- Marks the set volume on the sleeve of a hand-operated dispenser, and is clamped there by a knob.
- Datum: the M4 clamp bolt's axis, where it leaves the sleeve.
- Sleeve: outside radius 18.1 to 19.2 mm over 91 mm of travel, with an upright slot 5 mm wide.
- Scale: ticks 1.77 mm apart, starting 6 mm left of the bolt. The shortest end at 9.2 mm. The scale reads true 7 mm above the bolt.
- Two keys of the inner stop, 4.92 mm wide, stand 0.7 mm out of the slot. They span 2.9 to 4.7 mm above the bolt and 2.9 to 5.8 mm below it.
- The knob, 13.6 mm across, presses on the front with about 145 N. The clamped stop must hold 30 N along the slot.
- Splashes of acid and solvent; steam at 121 °C.
- 20,000 a year.

The user has to read steps of 1.77 mm past a 13.6 mm knob, on a part that is also squeezed by that knob. It is moulded in autoclavable PP.

The body is a 14 mm disc. Its flat top lies 7 mm above the bolt, just clear of the knob, and runs out to a corner 8.5 mm to the left, so 2.5 mm of edge lies against each tick.

Pockets 5.12 mm wide fit over the stop's keys and keep the edge level. Their 0.1 mm of play a side lets the corner tilt by about 0.2 / 10.5 × 8.5 = 0.16 mm, a tenth of a step. They are 1.1 mm deep for keys 0.7 mm high, so the clamp presses on the sleeve and not on the keys.

The back is hollowed to a radius of 19.5 mm, larger than the sleeve anywhere on the travel. It therefore bears beside the slot. A tighter hollow would stand on its outer edges and bend when clamped. The plate is 2.3 mm thick at the bolt.

CAD program (OpenSCAD, mm):

```openscad
// Pointer. Origin where the bolt leaves the sleeve; z outward, y up. Its flat top and corner are read against the scale.

$fn = 96;

SLEEVE_TOP_R = 19.5;
SLOT_W = 5;
POINTER_R = 7;
POINTER_T = 2.3;
POINTER_TIP = 8.5;
STOP_TOP = 4.7;
KEY_L = 5.8;
KEY_PLAY = 0.04;
BOLT_D = 4;

eps = 0.01;

module rounded_rectangle(w, h, r) {
    offset(r = r)
        square([w - 2 * r, h - 2 * r], center = true);
}

// The two keys that run in the slot, above and below the bolt.
module slot_keys(play = 0) {
    difference() {
        translate([0, (STOP_TOP - KEY_L) / 2])
            rounded_rectangle(SLOT_W + 2 * (play - KEY_PLAY), STOP_TOP + KEY_L + 2 * play, 0.3);
        square([SLOT_W + 1, BOLT_D + 1.8 - 2 * play], center = true);
    }
}

module pointer() {
    difference() {
        translate([0, 0, -2 * POINTER_T])
            linear_extrude(3 * POINTER_T)
                union() {
                    circle(POINTER_R);
                    polygon([
                        [0, 0], [0, POINTER_R], [-POINTER_TIP, POINTER_R], [-POINTER_TIP, POINTER_R - 0.6],
                        [-POINTER_R + 0.2, 3], [-POINTER_R + 0.2, 0]
                    ]);
                }
        translate([0, 0, -SLEEVE_TOP_R])
            rotate([90, 0, 0])
                cylinder(r = SLEEVE_TOP_R, h = 4 * POINTER_R, center = true, $fn = 360);
        linear_extrude(2 * 1.1, center = true)
            slot_keys(0.1);
        translate([0, 0, -2 * POINTER_T - eps])
            cylinder(r = BOLT_D / 2 + 0.1, h = 3 * POINTER_T + 2 * eps);
    }
}

pointer();
```
